- Sits between a lever and the nut that holds an overhung roll axle in it. The roll is pressed with 2.2 kN, and the nut must not work loose.
- Datum: the lever's flat outer face and the axle's axis.
- Axle: 18 mm shank, which stands 30.8 mm out of the face. The axle's own grip in the lever is only 7 mm long.
- Nut: M18, 27 mm across flats, 15.8 mm high, tightened to 100 N m. About 2 mm of thread should show beyond it.
- Room: the head of a screw, 8.5 mm across, stands on the same face with its centre 25.5 mm from the axis. On one side the face ends at a straight edge 12 mm from the axis; the space just beyond it is free.
- Flux dust, some warmth.
- Needed: 60 a year.

A 7 mm grip hardly stretches, so a little settling would lose the nut's preload. A sleeve under the nut lengthens the grip. The axle leaves 30.8 - 15.8 - 2 = 13 mm for it, which brings the grip to 20 mm, nearly three times as long.

The nut at 100 N m pulls with about 100 / (0.2 x 0.018) = 28 kN. The sleeve is 30 mm across with an 18.5 mm bore, so the nut's face bears on about 270 mm² and presses with 103 MPa. Stainless 304 takes that without yielding and needs no coating in the dust.

At 15 mm radius it also clears the neighbouring screw's head by 6 mm. It overhangs the lever's edge by 3 mm, but still bears on about 330 mm² of the lever, more than the nut has on the sleeve. It is turned from bar. The bore has half a millimetre of play, since it locates nothing, and all edges are broken by 0.5 mm so that no burr lifts the faces.

CAD program (CadQuery, mm):

```python
"""Axle spacer."""

import cadquery as cq

LEAD_IN = 0.5
AXLE_D = 18
AXLE_SPACER = (30, 13)

result = (
    cq.Workplane("XY")
    .circle(AXLE_SPACER[0] / 2)
    .circle((AXLE_D + 0.5) / 2)
    .extrude(AXLE_SPACER[1])
    .edges("%CIRCLE")
    .chamfer(LEAD_IN)
)
```
